All cables and air of a robot enter through one cover at the back of its cast base. Datum is the centre of the base's opening, 240 × 150 mm. Round it are six M6 threads: at x ±130, y ±85, and at x 0, y ±85. A soft gasket lies between. The face leaves 284 × 200 mm.

The cover carries a power socket (window 112 × 36 mm, four M4 screws at 130 × 32 mm), and round sockets of 25, 16 and 20 mm. Behind it go a 100 × 110 mm circuit board on four M3 posts at 88 × 98 mm, and a 36 × 12 mm bar that holds the harness by two M6 screws 20 mm apart. An M6 earth stud is needed, and the board's posts must earth through the cover. Brick dust outside. 300 a year.

The cover must press a gasket evenly, hold threads and conduct to earth. Sheet steel of 4.76 mm does all three: it stays flat between screws up to 170 mm apart, and gives the M4 screws more than five turns of thread, so the power socket needs no nuts. Zinc plating instead of paint keeps the earth path to posts and stud bare.

The outline is 280 × 190 mm with 8 mm corners. Parts behind it decide the layout. The board takes the left half, the harness bar stands just beside the middle, and the sockets fill the right half: the power window below, the three round ones in a row above. Everything behind the plate stays inside the opening; only two M4 holes lie just beyond its edge, over the gasket. The earth hole sits between window and round sockets.

Everything is flat, so a laser cuts outline and openings in one go. Round sockets get 0.3 mm of play, and M6 screws 6.6 mm holes. Drilling, tapping and plating follow.

CAD program (build123d, mm):

```python
"""Connector plate."""

import math
from collections import namedtuple
from build123d import *

Holes = namedtuple("Holes", "face spots d depth kind head pitch", defaults=("through", None, None))  # head: counterbore (d, depth)
Seat = namedtuple("Seat", "face d depth")  # a bored seat with a lead-in
Rim = namedtuple("Rim", "face d sweep", defaults=(360,))  # the broken edge round a faced boss; sweep: degrees, evenly about the face's X
COARSE = {3: 0.5, 4: 0.7, 5: 0.8, 6: 1, 8: 1.25, 10: 1.5, 12: 1.75, 16: 2, 20: 2.5, 24: 3}
CENTRE = [(0, 0)]


def polar(r, angle, about=(0, 0)):
    return about[0] + r * math.cos(math.radians(angle)), about[1] + r * math.sin(math.radians(angle))


def ring(pcd, count, start=0):
    return [polar(pcd / 2, start + 360 * k / count) for k in range(count)]


def corners(x, y):
    return [(x, y), (-x, y), (-x, -y), (x, -y)]


def top(z, x=0, y=0):
    return Plane((x, y, z), (1, 0, 0), (0, 0, 1))


def end(x, y=0, z=0):
    return Plane((x, y, z), (0, math.copysign(1, x), 0), (math.copysign(1, x), 0, 0))


LEAD_IN = 1
EDGE = 0.5
PANEL = (280, 190, 4.76)
PANEL_SPOTS = corners(130, 85) + ring(170, 2, 90)
POWER_AT, POWER_CUT, POWER_SCREWS = (60, -38), (112, 36), (65, 16)  # heavy-duty housing, size 24 B
DATA_AT, SIGNAL_AT, AIR_AT, EARTH_AT = (20, 38), (58, 38), (95, 38), (40, 4)
DATA_CUT, SIGNAL_CUT, AIR_CUT = 25, 16, 20
BOARD_AT = (-60, 0)
BOARD_SPOTS = corners(44, 49)
STAY, STAY_AT = (250, 36, 12), (-2, 0)  # it carries the harness's clip, which so comes out with the plate
STAY_TAPS = Holes(end(STAY[0] / 2), ring(20, 2), 6, 18, "tap")


def pitch_of(holes):
    return holes.pitch or COARSE[holes.d]


def pilot_of(holes):
    """Diameter and full depth of the drill that goes before a tap or reamer."""
    blind = not holes.kind.endswith("through")
    if holes.kind.startswith("tap"):
        return round(holes.d - pitch_of(holes), 1), holes.depth + 3 * pitch_of(holes) * blind
    if holes.kind.startswith("ream"):
        return holes.d - (0.5 if holes.d > 13 else 0.2), holes.depth + 2 * (holes.kind == "ream")
    return holes.d, holes.depth


def machine(*features):
    """Cuts seats, rims and patterns of holes into the piece that is being built."""
    cutters = []
    for cut in features:
        if isinstance(cut, Rim):
            corner = Face(Wire.make_polygon([(cut.d / 2 + EDGE * r, 0, EDGE * z) for r, z in ((-2, 1), (1, 1), (1, -2))]))
            cutters.append(Solid.revolve(corner, cut.sweep, Axis.Z).move(cut.face.location * Rot(0, 0, 50 if cut.sweep == 360 else -cut.sweep / 2)))
            continue
        if isinstance(cut, Seat):
            wall, spots = [(cut.d / 2 + LEAD_IN, 0), (cut.d / 2, -LEAD_IN), (cut.d / 2, -cut.depth)], CENTRE
        else:
            steps = list(dict.fromkeys([*([cut.head] if cut.head else []), (cut.d, cut.depth), pilot_of(cut)]))
            starts = [0, *(depth for _, depth in steps)]
            wall, spots = [(d / 2, -z) for (d, depth), start in zip(steps, starts) if depth > start for z in (start, depth)], cut.spots
        section = Face(Wire.make_polygon([(r, 0, z) for r, z in [(0, 0), *wall, (0, wall[-1][1])]]))
        cutters += [Solid.revolve(section, 360, Axis.Z).move(cut.face.location * Pos(x, y) * Rot(0, 0, 50)) for x, y in spots]
    if cutters:
        add(cutters, mode=Mode.SUBTRACT)


def outline(points, plane=Plane.XY):
    """A sketch through corners (u, v) or (u, v, radius)."""
    turn = sum(a[0] * b[1] - a[1] * b[0] for a, b in zip(points, [*points[1:], points[0]]))
    with BuildSketch() as sketch:
        Polygon(*[p[:2] for p in points[::1 if turn > 0 else -1]], align=None)
        for p in points:
            if len(p) > 2:
                fillet(sketch.vertices().sort_by_distance((p[0], p[1], 0))[0], p[2])
    return plane * sketch.sketch


def oblong(size, corner):
    return [(x, y, corner) for x, y in corners(size[0] / 2, size[1] / 2)]


def shifted(spots, by):
    return [(x + by[0], y + by[1]) for x, y in spots]


PANEL_OUTLINE = oblong(PANEL, 8)
PANEL_WINDOW = [(x + POWER_AT[0], y + POWER_AT[1], r) for x, y, r in oblong(POWER_CUT, 3)]
STAY_SPOTS = shifted([(y, x) for x, y in STAY_TAPS.spots], STAY_AT)
PANEL_HOLES = [Holes(top(PANEL[2]), spots, d, PANEL[2]) for spots, d in
               [([*PANEL_SPOTS, *STAY_SPOTS, EARTH_AT], 6.6), ([DATA_AT], DATA_CUT + 0.3), ([SIGNAL_AT], SIGNAL_CUT + 0.3), ([AIR_AT], AIR_CUT + 0.3)]]
STANDOFF_HOLES = Holes(top(PANEL[2], *BOARD_AT), BOARD_SPOTS, 3.4, PANEL[2])
PANEL_TAPS = Holes(top(PANEL[2], *POWER_AT), corners(*POWER_SCREWS), 4, PANEL[2], "tap through")

with BuildPart() as panel:
    extrude(outline(PANEL_OUTLINE), PANEL[2])
    extrude(outline(PANEL_WINDOW), PANEL[2], mode=Mode.SUBTRACT)
    machine(*PANEL_HOLES, STANDOFF_HOLES, PANEL_TAPS)

result = panel.part
```
